The sensor head of a driverless truck sits on a 40 mm square bar, over two metres up. It is closed by a thin wrapped shell that lifts off for service. This part is the head's rear wall.

- Two Wi-Fi aerials mount on it, 148 mm each side of the middle and 120 mm over its foot. Each has an M8 × 0.75 socket with 10 mm of thread and a nut inside, and stands 138 mm tall.
- The aerials must stay wired when the shell is off.
- The shell is 390 mm wide and 190 mm high. Its shoulders slope from 118 mm high at the sides to the top, which is 204 mm wide. The wall's outline should match it.
- A 4 mm steel tray, 386 mm wide, meets the wall 40 mm over its foot and carries it.
- The bar below the tray should be hidden from behind.

If the aerials sat on the shell, every service would mean unplugging them. So the wall belongs to the tray, welded to its rear edge, and the shell slides up past it without carrying anything.

It is a flat blank of 2 mm DC01, laser-cut with no bends. Sheet this thick holds a light aerial steady and still leaves 8 mm of the socket's thread for the nut. The welded tray stiffens the lower part.

The outline repeats the shell's, 390 × 190 mm with sloping shoulders, and its upper corners are rounded to 4 mm to follow the shell's bends. The lowest 40 mm hang below the tray and cover the bar.

Two holes of 8.4 mm take the sockets. They lie about 27 mm inside the sloping edge, so a spanner fits round each nut.

CAD program (build123d, mm):

```python
"""Head back, drawn flat. y is the height over the ground, so the wall's foot lies at 1990; z runs from the outer face into the head."""

from build123d import *

SHEET = 2
TUBE = 40
ARCH_TOP = 2010
CAP_Z, CAP_HALF, CAP_SHOULDER, CAP_TOP_HALF, CAP_H = ARCH_TOP - TUBE / 2, 195, 118, 102, 190
AERIAL_X = 148
AERIAL_Z = 2110


def mirrored(corners):
    """The right half of an outline, followed by its left half."""
    return [*corners, *[(-c[0], *c[1:]) for c in reversed(corners)]]


def profile(*corners):
    """A face from its corners; a third number rounds that corner."""
    face = Face(Wire.make_polygon([c[:2] for c in corners]))
    for corner in corners:
        if len(corner) > 2 and corner[2]:
            face = face.fillet_2d(corner[2], [face.vertices().sort_by_distance((*corner[:2], 0))[0]])
    return face


def outline(*corners, mode=Mode.ADD):
    add(profile(*corners), mode=mode)


def holes(diameter, spots):
    with Locations(*spots):
        Circle(diameter / 2, mode=Mode.SUBTRACT)


def gable(half, foot, shoulder, top_half, top, r=0):
    """An outline with cut upper corners, from lower right to lower left."""
    return mirrored([(half, foot), (half, shoulder, r), (top_half, top, r)])


def cap_outline(r=0):
    return gable(CAP_HALF, CAP_Z, CAP_Z + CAP_SHOULDER, CAP_TOP_HALF, CAP_Z + CAP_H, r)


with BuildPart() as back:
    with BuildSketch():
        outline(*cap_outline(2 * SHEET))
        holes(8.4, mirrored([(AERIAL_X, AERIAL_Z)]))
    extrude(amount=SHEET)

result = back.part
```
